Two 30 kg batteries stand side by side in a buoy, with a wave sensor and a magnetic compass between them. This part keeps the batteries apart and seats the sensors. Datum: the middle of the gap, x along it.

- Batteries: 330 mm long in x, 215 mm high, their facing sides 104 mm apart. Sponge pads press them inward; straps hold them down.
- Wave sensor: 88 mm wide, M6 screws at x = ±62. Compass: 60 mm wide, M6 screws at x = 103 and 167. All lie on the centre line.
- Two more M6 fixing points at x = −103 and −167.
- Rests on a flat tray.
- Rolling may push one battery sideways with 300 N.
- Must not disturb the compass.
- Damp, salty air. 60 a year.

The compass rules out ordinary steel, so I use 3 mm 5052 aluminium, which is non-magnetic, bends well and is anodised against salt. A U-shaped channel does both jobs: its sides stop the batteries and its floor seats the sensors. It is laser-cut and bent twice, with no tool of its own.

It is 104 mm wide outside, to fill the gap, and 98 mm inside. That leaves the wave sensor 5 mm on each side. The length of 368 mm passes both ends of the batteries and takes in the outermost screws.

The sides are 50 mm high. With 300 N at the top edge, the bend sees 300 × 50/(368 × 3²/6) = 27 MPa, far below yield. Six 7 mm holes give the M6 screws some play. Those through the sensors' feet clamp the channel as well.

The model, in CadQuery:

```python
"""Battery channel. The inner stop of both batteries. The sensors stand in it, the wave sensor 5 mm clear of its sides and the compass 19 mm.

Here y runs along the gap, where the brief has x; z = 0 is the underside, which rests on the tray.
"""

import cadquery as cq

BATTERY_GAP = 104
TRAY_T = 3
TRAY_LIP = 50
TRAY_X = 184
WAVE_FIX = 62
COMPASS_X = 135
COMPASS_FIX = 32

COMPASS_SCREWS = [(COMPASS_X + x, 0) for x in (-COMPASS_FIX, COMPASS_FIX)]
SENSOR_SCREWS = [(-WAVE_FIX, 0), (WAVE_FIX, 0)] + COMPASS_SCREWS
CHANNEL_SCREWS = [(-x, y) for x, y in COMPASS_SCREWS]

# Sheet bent at an inner radius of one thickness
inside = (
    cq.Workplane("XY", origin=(0, 0, TRAY_T))
    .box(BATTERY_GAP - 2 * TRAY_T, 2 * TRAY_X, TRAY_LIP - TRAY_T, centered=(True, True, False))
    .edges("|Y and <Z")
    .fillet(TRAY_T)
)
screw_holes = (
    cq.Workplane("XY")
    .pushPoints([(y, x) for x, y in SENSOR_SCREWS + CHANNEL_SCREWS])
    .circle(3.5)
    .extrude(2 * TRAY_T, both=True)
)

channel = (
    cq.Workplane("XY")
    .box(BATTERY_GAP, 2 * TRAY_X, TRAY_LIP, centered=(True, True, False))
    .edges("|Y and <Z")
    .fillet(2 * TRAY_T)
    .cut(inside)
    .cut(screw_holes)
)

result = channel
```
